Electronics in a robot sit in shallow steel boxes that fold down for service. Each box needs a lid over its open side. Datum: the plane of the open side, and the middle of the box.

- The opening is 211.6 mm long and 198.6 mm high inside, between flanges 1.2 mm thick.
- The upper and lower flanges each have two 3.4 mm holes, 6 mm inside the open plane and 60 mm to each side of the middle, for 2.9 mm tapping screws from outside.
- Leads run close past the open side, so nothing may stand out of its plane.
- Leads and boards inside leave 15 mm free behind the plane. In one box a fan, 50 mm square and 10 mm high, lies on the lower flange at the middle of its length, and leaves only 11.2 mm.
- Air is blown through one of the boxes, and should not escape here.
- It carries no load but a hand's push, and is removed with a screwdriver.
- The boxes take 1000 lids a year.

The lid lies flush in the opening, because leads pass just outside. It is a plain sheet with two edges bent inward, cut by laser and bent from 1.2 mm galvanised steel. That needs only two bends and no coating.

The bent edges are 10 mm deep, within the 15 mm that leads and boards leave free, and the lower one ends 1.2 mm short of the fan. At 11 mm deep it would end only 0.2 mm short. Bending scatters by more than that, so some lids would strike the fan and not lie flush. The edges stiffen the sheet, and give the screws something to bite on: four 2.3 mm holes, 6 mm from the face, in which 2.9 mm tapping screws cut their own thread. No nuts can fall among the boards.

Over the bends the lid is 198.6 mm high, the same as the opening, so its edges lie against the box's flanges and the screws have no gap to close. There is no nominal play in that direction; the thin flanges must give a little. Lengthwise it is 210.6 mm, with 0.5 mm free at each end. The sheet has no vents, so nearly all the blown air stays on its way through the box: the gaps at the ends come to 2 cm² together, against 59 cm² of vents in the box.

CAD program (FreeCAD, mm):

```python
"""Box lid. The plane of the open side is x = 91, and the box lies beyond it; z is up, and the box's middle is at z = 277.5.
y runs along the box from its middle, and the front is -y."""

import FreeCAD as App
import Part
from FreeCAD import Vector


def pair(u):
    return -u, u


BOX_X = (91, 167)  # inner and outer face of a side box
TAPPING_PILOT = 2.3


def grid(us, vs):
    return [(u, v) for u in us for v in vs]


def holes(z, places, d, deep=6):
    """Through a sheet that lies at z."""
    return [Part.makeCylinder(d / 2, deep, Vector(x, y, z - deep / 2)) for x, y in places]


def rounded(x, depth, half, low, high, radius):
    """A block with its two long edges at x rounded."""
    block = Part.makeBox(depth, 2 * half, high - low, Vector(x, -half, low))
    edges = [e for e in block.Edges if abs(e.CenterOfMass.x - x) < 1e-6 and abs(e.CenterOfMass.y) < 1e-6]
    return block.makeFillet(radius, edges)


BOX_T, LID_T, BOX_Y, BOX_Z = 1.2, 1.2, 107, (177, 378)  # walls of box and lid; half the box's length; its underside and top
LID_SCREWS = grid((97,), pair(60))

half, low, high = BOX_Y - BOX_T - 0.5, BOX_Z[0] + BOX_T, BOX_Z[1] - BOX_T
# the edges are 10 deep, so that the lower one ends 1.2 short of the fan
lid = rounded(BOX_X[0], 10, half, low, high, 2 * LID_T)
lid = lid.cut(rounded(BOX_X[0] + LID_T, 10, half + 1, low + LID_T, high - LID_T, LID_T))
for z in (low, high):
    lid = lid.cut(holes(z, LID_SCREWS, TAPPING_PILOT))

result = lid
Part.show(result)
```
